- Keeps the upper edge of a removable body hood down: it is fixed under the hood and hooks under the fixed top cover.
- Datum: the middle of the seam between them, x running down the hood. The top cover ends at x = -2, the hood begins at x = 2.
- Both are 3 mm plastic. Their inner faces share one double curve: radius 541 mm about the robot's cross axis, 947 mm across it.
- A rubber seal, 2 mm thick, is stuck under the hood and runs from x = -20 to 16. Its lip, from x = -20 to -4, is 2.4 mm thick when free, and has to be held against the top cover from below, squeezed by 0.4 mm.
- To open, the hood tips by 5 degrees and draws out 30 mm.
- Worst load: a hand pulling the hood's edge up with 100 N.
- Rain and sun-warmed covers; 400 needed a year.

A double-curved piece at 400 a year doesn't pay for a mould, so it is printed from PA12 powder, which follows both covers' inner curve at no extra cost.

It is 60 mm long and 160 mm wide, with 10 mm corners. From x = 17 to 40 it is 7 mm thick and bonded to the hood, with 0.1 mm left for glue. From there up to x = -20 its upper face steps down by 1.9 mm, which makes room for the seal and backs its lip under the top cover. It reaches 18 mm under that cover, less than the 30 mm by which the hood draws out.

The weakest section is at the step, 5.1 mm thick. There 100 N on a 37 mm lever gives 3,700 / 694 = 5.3 MPa, far below what PA12 bears.

The part in CadQuery (millimetres):

```python
"""Hood tongue. Bonded under a hood, it hooks under the top cover, and holds the seal against it.

x = 0 is the seam's middle; z = 0 lies on the robot's cross axis, 541 below the covers' inner faces.
"""

import math
import cadquery as cq

WALL = 3  # formed ASA
DRUM_R = 544
CROWN_R = 950  # across the drum
HOOD_Y = 240
SEAM_GAP = 4
SEAT = 425  # drum axis to the frame's flanges
TONGUE = (60, 160, 7, 18)  # under a hood's upper edge: length, width, thickness, reach under the top cover
SEAM_SEAL = (36, 2, 0.4)  # the rubber strip that closes that seam: width, thickness, squeeze
BOND = 0.1
FAR = 2000


def drum_radius(y, inset=0):
    return DRUM_R - CROWN_R + math.sqrt((CROWN_R - inset) ** 2 - y * y)


def drum(inset):
    foot = SEAT - 40
    edge_r = drum_radius(HOOD_Y, inset)
    return (
        cq.Workplane("YZ")
        .moveTo(-HOOD_Y, foot)
        .lineTo(-HOOD_Y, edge_r)
        .threePointArc((0, DRUM_R - inset), (HOOD_Y, edge_r))
        .lineTo(HOOD_Y, foot)
        .close()
        .revolve(90, (0, 0, 0), (1, 0, 0))
        .rotate((0, 0, 0), (0, 1, 0), -45)
    )


SEAM_REACH = TONGUE[3] + SEAM_GAP / 2

length, width, thickness, _ = TONGUE

# room for the seal, up to the bonded part of the tongue
seal_end = SEAM_SEAL[0] - SEAM_REACH + 1
seal_room = (
    cq.Workplane("XY", origin=(seal_end - length / 2, 0, SEAT))
    .box(length, 2 * width, FAR, centered=(True, True, False))
    .cut(drum(WALL + SEAM_SEAL[1]))
)

tongue = (
    cq.Workplane("XY", origin=(length / 2 - SEAM_REACH, 0, SEAT))
    .rect(length, width)
    .extrude(FAR)
    .edges("|Z")
    .fillet(10)
    .intersect(drum(WALL + BOND))
    .cut(drum(WALL + BOND + thickness))
    .cut(seal_room)
)

result = tongue
```
